Please design the bearing carrier for a robot's elbow. Datum: the elbow's axis (x) and the arm's middle plane, x = 0; z runs up the arm.

The upper arm has two flat side plates with inner faces 42 mm apart. Each offers two holes for M3 at x = 12, z = ±20. Between them goes a double-row angular contact ball bearing, 3805-2RS, 25 × 37 × 10 mm, centred on the axis with its outer face at x = 18. Each of its rows bears 2 kN. The servo's body ends at x = 4 and the moving forearm starts at x = 20. The forearm's hub, 25 mm across, passes through the bearing. Covers leave a radius of 45 mm about the axis.

When someone pulls the hand sideways with 50 N, 324 mm from the elbow, the bearing must take the moment so that the servo doesn't. There must be no play. Two per robot, 74 a year.

The carrier fills the space between the side plates and ties them together, so it is a rectangle 42 mm wide. I laser-cut it from 12 mm 6061 plate, 44 mm wide, since the laser leaves so thick an edge rough and a little out of square. Then I mill the two long edges to 42 mm, within 0.05 mm, bore the seat midway between them and tap them. Only these need accuracy.

It stands from x = 6 to 18, clear of the servo and the forearm by 2 mm each. The seat is 10 mm deep and 36.98 mm across, so the ring is pressed in by 0.02 mm and has no play. A 2 mm lip with a 35 mm hole stops it on the servo's side.

The moment is 50 × 0.324 = 16.2 N m. The bearing's two rows act about 19 mm apart, so each presses with 850 N, well under the 2 kN that it bears.

Beside the seat only 2.5 mm of wall remain, too little for a thread. The plate is therefore 50 mm long, and its four M3 threads, 6 mm deep, sit at z = ±20, where their drill holes stay over 4 mm from the seat.

The model, in CadQuery:

```python
"""Elbow plate. Carries the elbow's output bearing between the side plates.

Here x runs across the side plates, y up the arm, and z along the elbow's axis toward the forearm; z = 0 is the brief's x = 6.
"""

import cadquery as cq

PITCH = {3: 0.5, 4: 0.7, 5: 0.8, 6: 1.0, 8: 1.25}
CORE = {3: 2.5, 4: 3.3, 5: 4.2, 6: 5.0, 8: 6.8}
PRESS, LEAD_IN = 0.02, 0.5  # a pressed seat is so much smaller than its bearing or dowel, and a bore's mouth is chamfered so far

B6805 = (25, 37, 7, 28.8)
B3805 = (25, 37, 10, 28.8)
JOINT_SEAT = B6805[1] - PRESS
JOINT_LIP = 35
LINK_Y = 21
ELBOW_PLATE, ELBOW_PLATE_T = (2 * LINK_Y, 50, 0.5), 12
ELBOW_PLATE_BOLTS = [(20, 0), (-20, 0)]


def tapped(body, plane, d, spots, depth):
    """Blind threads, with the tap drill three pitches deeper."""
    drilled = body.copyWorkplane(cq.Workplane(plane)).pushPoints(spots)
    return drilled.cboreHole(CORE[d], d, depth, depth + 3 * PITCH[d])


width, height, corner = ELBOW_PLATE
plate = (
    cq.Workplane("XY")
    .box(width, height, ELBOW_PLATE_T, centered=(True, True, False))
    .edges("|Z")
    .fillet(corner)
)

# The bearing's seat, its lip and the chamfer on the mouth of the bore
plate = (
    plate.copyWorkplane(cq.Workplane("XY", origin=(0, 0, ELBOW_PLATE_T)))
    .cboreHole(JOINT_LIP, JOINT_SEAT, B3805[2])
    .faces(">Z")
    .edges("%CIRCLE")
    .edges(cq.selectors.RadiusNthSelector(-1))
    .chamfer(LEAD_IN)
)

for way in (1, -1):
    side = cq.Plane(origin=(way * LINK_Y, 0, ELBOW_PLATE_T / 2), xDir=(0, 1, 0), normal=(way, 0, 0))
    plate = tapped(plate, side, 3, ELBOW_PLATE_BOLTS, 6)

result = plate
```
